- The rear end of a stacked 690 V rotary switch: it carries the stack on a bracket and locates the shaft's rear end.
- Datum: the bracket's flat face, on the shaft's axis.
- Bracket: two M4 screws at x = ±36, put in from the front.
- Next layer: 62 mm square, its back 10 mm ahead of the datum, with sockets 7.0 across and 1.2 deep at y = ±21.5.
- Through those sockets run two M4 tie screws, whose tips end 2 mm from the datum. Their lock nuts are 7 across flats and 5 high, and can't be reached with a spanner.
- Shaft: 8 x 5 mm bar with 0.5 mm edge radii, turning. It ends 2.7 mm from the datum; a clip 9 across sits on it from 9.2 mm.
- Torque through the stack: up to 4.5 N m.
- Next to live parts, up to 40 °C outside the box; 10,000 a year.

Live parts start in the next layer, so the base is moulded in flame-retardant PA6-GF30. All its features open forwards or backwards, so a plain two-part mould makes it.

It is a tray 62 mm square with a 2.5 mm floor and 2 mm walls, drafted 0.6°. The floor runs out into two feet, 84 mm over all and 16 wide, which leave the M4 screws free to a driver from the front. At 4.5 N m each foot carries 4500 / 72 = 63 N.

The lock nuts sit in hexagonal pockets open at the back, 7.2 mm across flats and closing to 7.0 at the seat, so they can't turn. The seat is 8 mm deep, which leaves 3 mm of plastic under the screw's pull. Spigots of 6.8 mm on top locate the next layer.

A boss with a 9.3 mm blind bore takes the shaft, whose rounded section is 9.06 mm across its corners. It stops at 8.5 mm, below the clip.

The model, in CadQuery:

```python
"""Switch base."""

import math

import cadquery as cq

DRAFT = 0.6
FOOT_PITCH = 72
SWITCH_W, SWITCH_CORNER, WALL = 62, 3, 2
BASE_L = 84
BASE_H = 10
END_WALL = 2.5
NUT_SEAT = 8
TIE_PITCH = 43
TIE_HOLE = 4.3
SPIGOT_D = 6.8
SPIGOT_H = 1
SHAFT_ROOM = 9.3
SPRING_SEAT = SWITCH_W / 2 - WALL

TIES = [(0, -TIE_PITCH / 2), (0, TIE_PITCH / 2)]
FEET = [(-FOOT_PITCH / 2, 0), (FOOT_PITCH / 2, 0)]


def rounded(length, width, corner, height, taper):
    """A drafted block with rounded corners, standing on XY."""
    profile = cq.Sketch().rect(length, width).vertices().fillet(corner)
    return cq.Workplane("XY").placeSketch(profile).extrude(height, taper=taper)


def ring(outer, bore, length):
    """A ring with draft outside and in its bore."""
    room = cq.Workplane("XY").circle(bore / 2).extrude(length, taper=-DRAFT)
    return cq.Workplane("XY").circle(outer / 2).extrude(length, taper=DRAFT).cut(room)


def hexagons(apothem, height):
    """Drafted hexagons at the ties, with corners along x."""
    return (
        cq.Workplane("XY")
        .pushPoints(TIES)
        .polygon(6, 2 * apothem / math.cos(math.pi / 6))
        .extrude(height, taper=DRAFT)
    )


walls = rounded(SWITCH_W, SWITCH_W, SWITCH_CORNER, BASE_H, DRAFT).cut(
    rounded(2 * SPRING_SEAT, 2 * SPRING_SEAT, SWITCH_CORNER - WALL, BASE_H, -DRAFT)
)

# the floor's edges end inside the walls, its feet reach out past them
floor_w = 2 * SPRING_SEAT + WALL
floor = rounded(BASE_L, 16, 4, END_WALL, DRAFT).union(
    cq.Workplane("XY").box(floor_w, floor_w, END_WALL, centered=(True, True, False))
)

spigots = cq.Workplane("XY").pushPoints(TIES).circle(SPIGOT_D / 2).extrude(BASE_H + SPIGOT_H)

base = (
    walls
    .union(ring(SHAFT_ROOM + 2 * WALL, SHAFT_ROOM, BASE_H - 1.5))  # the shaft's end stands in it
    .union(hexagons(5.4, BASE_H))
    .union(floor)
    .union(spigots)
)

nut_seats = hexagons(3.6, NUT_SEAT)  # for an ISO 10511 M4 lock nut
holes = (
    cq.Workplane("XY")
    .pushPoints(TIES + FEET)
    .circle(TIE_HOLE / 2)
    .extrude(BASE_H + SPIGOT_H)
)

result = base.cut(nut_seats).cut(holes)
```
